The robot's right forearm is a gun, and you have its inner half. The outer half is a white shield, which meets yours at z 0 and ends in front at x −62. It fires nothing, but it should look as if it could.

Datum: shoulder axis, x to the back, y up along the gun's own frame, z toward the robot. The upper arm, 10 mm round, comes from the shoulder to (−17, −17). It ends there in a cross key 13.6 mm long and 1.9 mm thick that reaches 4.4 mm into your side. The shield has two pillars, 4.8 mm across, that stand 1 mm past z 0 at (−28, −23.4) and (−43, −15).

The robot's flank passes at z 7.6. Two pin heads, 27 and some 43 mm from the shoulder axis, stand out of it to z 7. Children turn the whole arm by the gun. We need 60,000 a year.

I make the barrels whole on this half, so no seam runs down the muzzles. They start where the shield ends and are 11.4 and 7 mm thick, reaching x −80 and −72. A 2.8 mm web ties them together, because the arm is turned by them.

Behind them the body is a flat shell 6.2 mm deep, with three ribs 0.5 mm proud, and still clears the flank by 0.9 mm. The pin heads pass short of the ribs, 0.8 mm from the shell. Ribs inside form half of a socket round the upper arm's key, so the forearm can neither twist nor pull off.

Cups 1 mm deep take the shield's pillars and line the halves up. The screws enter from this side with sunk heads, where the robot's body hides them.

In ABS with 1.6 mm walls the mould parts along the barrels' middle. One slide with two pins cores the muzzles, to 7 and 2.6 mm, which keeps the barrels' outer walls near 2 mm. Between the pins, where the barrels run into each other, and behind the pins' ends the ABS is still some 3.7 mm thick, so a shallow sink may show in the groove and at the roots.

The model, in CadQuery:

```python
"""Blaster."""

import math
import cadquery as cq

WALL = 1.6
DRAFT = 1.0
CLEAR = 2.6
HEAD_ROOM = 5.0
BOSS, WELL = 4.8, 7.6  # screw boss; tube round a sunk screw head
NEST = 1
SEAT = 2.4
ARM_RAISED, GUN_RAISED = 52, 7  # the blaster's upper arm, ahead of the other; its gun, above level
ELBOW_D = 10
ARM_DROP = 24
ARM_KEY = (4.4, 6.8)
FOREARM_DEPTH = 6.2  # of the inner shells
SHIELD_FRONT = -62
SHIELD = [(SHIELD_FRONT, -26.6, -7.8), (-50, -28.4, -7.2), (-34, -30.2, -7), (-22, -30.4, -7.2), (-5, -29, -8)], 11
ARM_SLEEVE = (12.8, 12)
BLASTER_RIBS, BLASTER_RIB_SPAN = (-58, -54, -50), (-22, -12.5)
BARRELS = [(-14, 11.4, -80), (-22.4, 7, -72)]  # y, diameter, muzzle
SHIELD_SCREWS = [(-28, -23.4), (-43, -15)]


def sin(degrees):
    return math.sin(math.radians(degrees))


def cos(degrees):
    return math.cos(math.radians(degrees))


def tan(degrees):
    return math.tan(math.radians(degrees))


def pad(x0, x1, y0, y1, z0, z1, draft=DRAFT, inset=0.0):
    """The rectangle at z0, drawn to z1; it narrows on the way by the draft."""
    end = inset + abs(z1 - z0) * tan(draft)
    return (
        cq.Workplane("XY", origin=((x0 + x1) / 2, (y0 + y1) / 2, z0))
        .rect(x1 - x0 - 2 * inset, y1 - y0 - 2 * inset)
        .workplane(offset=z1 - z0)
        .rect(x1 - x0 - 2 * end, y1 - y0 - 2 * end)
        .loft(ruled=True)
    )


def block(x0, x1, y0, y1, z0, z1):
    return cq.Workplane("XY").box(x1 - x0, y1 - y0, z1 - z0, centered=False).translate((x0, y0, z0))


def rod(start, end, d, draft=0.0):
    """A cylinder of diameter d at start; with draft it narrows toward its end."""
    start = cq.Vector(*start)
    way = cq.Vector(*end) - start
    if draft:
        solid = cq.Solid.makeCone(d / 2, d / 2 - way.Length * tan(draft), way.Length, start, way)
    else:
        solid = cq.Solid.makeCylinder(d / 2, way.Length, start, way)
    return cq.Workplane(obj=solid)


def post(at, d, z0, z1, draft=0.6):
    return rod((*at, z0), (*at, z1), d, draft)


def boss(at, tip, root, d=BOSS):
    """A boss of diameter d at its tip, which thickens toward its root."""
    return post(at, d, tip, root, -0.6)


def rib(x0, x1, y0, y1, tip, root):
    return pad(x0, x1, y0, y1, tip, root, -0.6)


def arch(x, y0, y1, top, fullness, floor, slope):
    """A section across X that stands on the floor from y0 to y1, and leans in by slope. Fullness 2 is an ellipse, 6 nearly square."""
    middle, half, high = (y0 + y1) / 2, (y1 - y0) / 2, top - floor
    lean, power = min(slope * high, 0.6 * half), 2 / fullness
    rise = [abs(sin(k / 2)) ** power if 0 < k < 360 else 0 for k in range(361)]
    fine = [
        cq.Vector(x, middle + (half - lean * r) * math.copysign(abs(cos(k / 2)) ** power, cos(k / 2)), floor + high * r)
        for k, r in enumerate(rise)
    ]
    run = [0.0]
    for a, b in zip(fine, fine[1:]):
        run.append(run[-1] + (b - a).Length)
    points = [fine[0]]
    for k in range(1, 12):
        s = run[-1] * k / 12
        i = max(j for j, r in enumerate(run) if r <= s)
        points.append(fine[i] + (fine[i + 1] - fine[i]) * ((s - run[i]) / (run[i + 1] - run[i])))
    points.append(fine[-1])
    tangents = [cq.Vector(0, -lean, sign * high).normalized() * (run[-1] / 12) for sign in (1, -1)]
    curve = cq.Edge.makeSpline(points, tangents=tangents, parameters=[float(k) for k in range(13)], scale=False)
    return cq.Wire.assembleEdges([curve, cq.Edge.makeLine(points[-1], points[0])])


def domed(row, depth):
    """The rows that close an end over depth."""
    x, y0, y1, top, fullness = row
    middle, half = (y0 + y1) / 2, (y1 - y0) / 2
    return [
        (x + depth * (1 - math.sqrt(1 - f * f)), middle - half * f, middle + half * f, top * f, fullness)
        for f in (0.2, 0.3, 0.4, 0.5, 0.6, 0.7, 0.8, 0.87, 0.93, 0.97, 0.99, 1)
    ]


def evenly(rows, count=22):
    """Rows at even steps, on curves that pass through the given ones and never overshoot them."""
    steps = [math.hypot(b[0] - a[0], max(abs(v - u) for u, v in zip(a[1:4], b[1:4]))) for a, b in zip(rows, rows[1:])]
    rates = [[(v - u) / h for u, v in zip(a, b)] for a, b, h in zip(rows, rows[1:], steps)]
    slopes = [
        rates[0],
        *([2 * p * q / (p + q) if p * q > 0 else 0 for p, q in zip(a, b)] for a, b in zip(rates, rates[1:])),
        rates[-1],
    ]
    found = []
    for i in range(count):
        s, k = i * sum(steps) / (count - 1), 0
        while k < len(steps) - 1 and s > steps[k]:
            s, k = s - steps[k], k + 1
        t, h = s / steps[k], steps[k]
        found.append([
            (1 + 2 * t) * (1 - t) ** 2 * a + t * (1 - t) ** 2 * h * p + t * t * (3 - 2 * t) * b + t * t * (t - 1) * h * q
            for a, b, p, q in zip(rows[k], rows[k + 1], slopes[k], slopes[k + 1])
        ])
    return found


def neighbours(rows):
    return zip(rows[:1] + rows[:-1], rows, rows[1:] + rows[-1:])


def hull(rows, dome, inset=0.0):
    """A smooth hump along X through rows (x, y from, y to, height, fullness), standing on z = 0 with draft.
    It starts with a flat end; dome is the depth over which the other end closes. With inset: the room under a wall that thick."""
    rows = [
        (r[0], *(r[i] + sign * inset * math.hypot(1, (b[i] - a[i]) / (b[0] - a[0])) for i, sign in ((1, 1), (2, -1), (3, -1))), r[4])
        for a, r, b in neighbours(rows)
    ]
    start, last = rows[0][0], rows[-1]
    rows = rows[:-1] + domed((last[0] - inset, *last[1:]), inset - dome)[::-1]
    floor = -1 if inset else 0

    def steep(a, b):
        return min(math.hypot(1, max(abs(b[1] - a[1]), abs(b[2] - a[2])) / (b[0] - a[0])), 4)

    sections = [arch(*r, floor, tan(2) * steep(a, b)) for a, r, b in neighbours(evenly(rows))]
    hump = cq.Workplane(obj=cq.Solid.makeLoft(sections))
    return hump.intersect(pad(start, last[0] + 5, -99, 99, floor - 0.5, 40, inset=inset + 0.05))


def turned(shape):
    """The shape, turned from the gun's level to the upper arm."""
    return shape.rotate((0, 0, 0), (0, 0, 1), GUN_RAISED - ARM_RAISED)


rows, dome = SHIELD
rows = [(x, y0, y1, FOREARM_DEPTH, 6) for x, y0, y1 in rows]
front = SHIELD_FRONT

# The room inside, less the ribs that hold the upper arm's key and the screw bosses
room = hull(rows, dome, WALL)
for y0, y1 in ((-ARM_DROP + 0.15, -ARM_DROP + 1.5), (-ARM_DROP - 3.3, -ARM_DROP - 1.95)):
    room = room.cut(turned(rib(-8.4, 8.4, y0, y1, 0, 25)))
for x in (-8.4, 7):
    room = room.cut(turned(rib(x, x + 1.4, -ARM_DROP - 3, -ARM_DROP + 1, 0, 25)))
for at in SHIELD_SCREWS:
    room = room.cut(boss(at, 0, 25, WELL))

# The forearm shell, with its sleeve and the room for arm and key
d, start = ARM_SLEEVE
sleeve = rod((0, -start, 0), (0, -ARM_DROP, 0), d).intersect(pad(-9, 9, -ARM_DROP + 1, -start - 0.1, 0, 9))
blaster = (
    hull(rows, dome)
    .union(turned(sleeve))
    .cut(room)
    .cut(turned(rod((0, -5, 0), (0, -ARM_DROP - 0.5, 0), ELBOW_D + 0.1)))
    .cut(turned(pad(-6.95, 6.95, -ARM_DROP - 1.9, -ARM_DROP + 0.15, -1, ARM_KEY[0] + 0.1, 0.6)))
)

# Ribs with round edges
y0, y1 = BLASTER_RIB_SPAN
spread = 2 * 1.5 * tan(DRAFT)
for x in BLASTER_RIBS:
    blaster = blaster.union(
        cq.Workplane("XY", origin=(x, (y0 + y1) / 2, FOREARM_DEPTH - 1))
        .rect(2 + spread, y1 - y0 + spread)
        .extrude(1.5, taper=DRAFT)
        .edges("not <Z")
        .fillet(0.5)
    )

# Barrels
ahead = pad(-90, front - 0.2, -30, 5, 0, 9, 0.6).union(pad(-90, front - 0.2, -30, 5, 0, -9, 0.6))
for y, d, muzzle in BARRELS:
    blaster = blaster.union(rod((front, y, 0), (muzzle, y, 0), d, 1.5).intersect(ahead))
blaster = blaster.union(block(BARRELS[1][2] + 2, front - 0.2, BARRELS[1][0], BARRELS[0][0], -1.4, 1.4))
for y, d, muzzle in BARRELS:
    blaster = blaster.union(rod((front + 1, y, 0), (front - 1, y, 0), d - 0.4).intersect(block(-99, 0, -99, 9, 0, 20)))
y, d, muzzle = BARRELS[0]
for x in (muzzle + 6, muzzle + 14):
    blaster = blaster.union(rod((x, y, 0), (x - 2, y, 0), d + 0.6))

# Sunk screws and muzzles
for at in SHIELD_SCREWS:
    blaster = (
        blaster.cut(post(at, CLEAR, -1, 5, 0))
        .cut(post(at, BOSS + 0.1, 0, NEST, 8))
        .cut(post(at, HEAD_ROOM, SEAT, 15, -0.6))
    )
for y, d, muzzle in BARRELS:
    blaster = blaster.cut(rod((muzzle - 1, y, 0), (front - 2, y, 0), d - 4.4, 0.6))

result = blaster
```
